Please design the lower shell of a flat braking resistor. It carries heat into an earthed plate and closes against a lid. Datum: centre of the plate's surface, leads toward −x, z up.

- Plate: M5 screws at (−86, 28.75) and (86, −28.75), 7 kN each. Spacers inside carry this load down to z = 1. Washers of 10 mm lie on the lid at z = 11.5.
- Lid: 65.6 mm wide over its side flanges, end walls 1 mm thick with outer faces at x = ±97.5 and lower edges at z = 1.3.
- Lid's holes for 2.4 mm blind rivets set from outside, all at z = 5.75: 2.6 mm in the side flanges at x = 91.3; 2.9 mm in the −x end wall at y = ±27.5.
- Lid's side flanges have notches of 2 mm radius round x = −91.3, z = 5.75, open downward and toward −x, for locating.

A spring presses the hot element on the floor with 60 N. Room is 220 × 80 mm. We need 3,000 a year.

The shell must conduct heat, earth itself and meet the lid on three sides. I use 1 mm galvanised DX51D, punched on a turret and folded. The bare zinc gives the earth contact, and bends of 1 mm inside radius keep it whole.

The floor is 195 × 68 mm, with side walls outside the lid and 0.2 mm clear of it. They stop at z = 10.5, because the washers reach 0.75 mm over them.

At the lead end two ears, 7 mm wide, stand 0.2 mm behind the lid's end wall and take its rivets. Slits of 1 mm on each side let them fold after the walls. Their holes are 2.6 mm. The side walls have 2.9 mm holes, since there the rivet heads bear on this shell.

Two inward dimples, 0.6 mm high, enter the lid's notches. The 5.8 mm screw holes end only 0.35 mm from the bends, so they are drilled after folding.

The model, in OpenSCAD:

```openscad
// Base.

$fn = 96;

LENGTH = 195;
WIDTH = 68;
HEIGHT = 11.5;
SHEET = 1;
BEND_R = 1;
CORNER_R = 1.5;
RELIEF = 1;  // width of the slits beside the ears, which a punch can cut
FOLD = BEND_R + SHEET;
WALL_H = 10.5;
SHELL_GAP = 0.2;
// ISO 273 coarse holes for two M5 screws, which also earth the case
FIX_D = 5.8;
FIX_ALONG = 172;
FIX_ACROSS = 57.5;
FIX_HOLES = [[-FIX_ALONG / 2, FIX_ACROSS / 2], [FIX_ALONG / 2, -FIX_ACROSS / 2]];
// in the walls: rivets at the far end, locating dimples at the lead end
LOCK_X = 91.3;
LOCK_Z = HEIGHT / 2;
DIMPLE_D = 3;
DIMPLE_H = 0.6;
// the base's ears, riveted to the cover's lead end
EAR_W = 7;
EAR_H = 9.5;
EAR_Y = 27.5;
EAR_X = LENGTH / 2 - SHEET - SHELL_GAP;
EAR_ROOT_X = EAR_X - FOLD - RELIEF / 2;
// in the inner sheet, and under the head
RIVET_HOLE = 2.6;
RIVET_CLEARANCE_HOLE = 2.9;
eps = 0.01;

// Rectangle standing on the x axis, its two lower corners rounded.
module round_bottom(width, height, r) {
    x = width / 2 - r;
    step = 360 / $fn;
    polygon(concat(
        [[-width / 2, height]],
        [for (a = [180 : step : 270]) [-x + r * cos(a), r + r * sin(a)]],
        [for (a = [270 : step : 360]) [x + r * cos(a), r + r * sin(a)]],
        [[width / 2, height]]
    ));
}

// Section of a folded U, the outside of its web on the x axis.
module channel(width, height) {
    difference() {
        round_bottom(width, height, FOLD);
        translate([0, SHEET]) round_bottom(width - 2 * SHEET, height, BEND_R);
    }
}

// Folded sheet with the top corners of its walls rounded.
module shell() {
    intersection() {
        rotate([90, 0, 90])
            linear_extrude(height = LENGTH + 2, center = true)
                channel(WIDTH, WALL_H + 1);
        translate([0, 0, WALL_H])
            rotate([-90, 0, 0])
                linear_extrude(height = WIDTH + 2, center = true)
                    round_bottom(LENGTH, WALL_H + 1, CORNER_R);
    }
}

module ear() {
    rotate([90, 0, 0])
        linear_extrude(height = EAR_W, center = true)
            intersection() {
                channel(2 * EAR_X, EAR_H);
                translate([-EAR_X - 1, -1])
                    square([EAR_X - EAR_ROOT_X + 1 + eps, EAR_H + 2]);
            }
}

// Locating dimples, pressed inwards from a face at the given depth in each wall.
module dimples(depth) {
    for (side = [-1, 1])
        translate([-LOCK_X, side * (WIDTH / 2 - depth), LOCK_Z])
            rotate([side * 90, 0, 0])
                translate([0, 0, -eps])
                    cylinder(h = DIMPLE_H + eps,
                             r1 = DIMPLE_D / 2 + DIMPLE_H + eps,
                             r2 = DIMPLE_D / 2);
}

difference() {
    union() {
        difference() {
            shell();
            for (y = [-EAR_Y, EAR_Y])  // ears between relief slits
                translate([-EAR_ROOT_X - EAR_H, y - EAR_W / 2 - RELIEF, -eps])
                    cube([EAR_H, EAR_W + 2 * RELIEF, SHEET + 2 * eps]);
        }
        for (y = [-EAR_Y, EAR_Y])
            translate([0, y, 0]) ear();
        dimples(SHEET);
    }

    for (y = [-EAR_Y, EAR_Y])
        translate([-EAR_X - eps, y, LOCK_Z])
            rotate([0, 90, 0])
                cylinder(h = SHEET + 2 * eps, d = RIVET_HOLE);

    for (p = FIX_HOLES)
        translate([p[0], p[1], -eps])
            cylinder(h = SHEET + 2 * eps, d = FIX_D);

    translate([LOCK_X, 0, LOCK_Z])
        rotate([90, 0, 0])
            cylinder(h = WIDTH + 2 * eps, d = RIVET_CLEARANCE_HOLE, center = true);

    dimples(0);
}
```
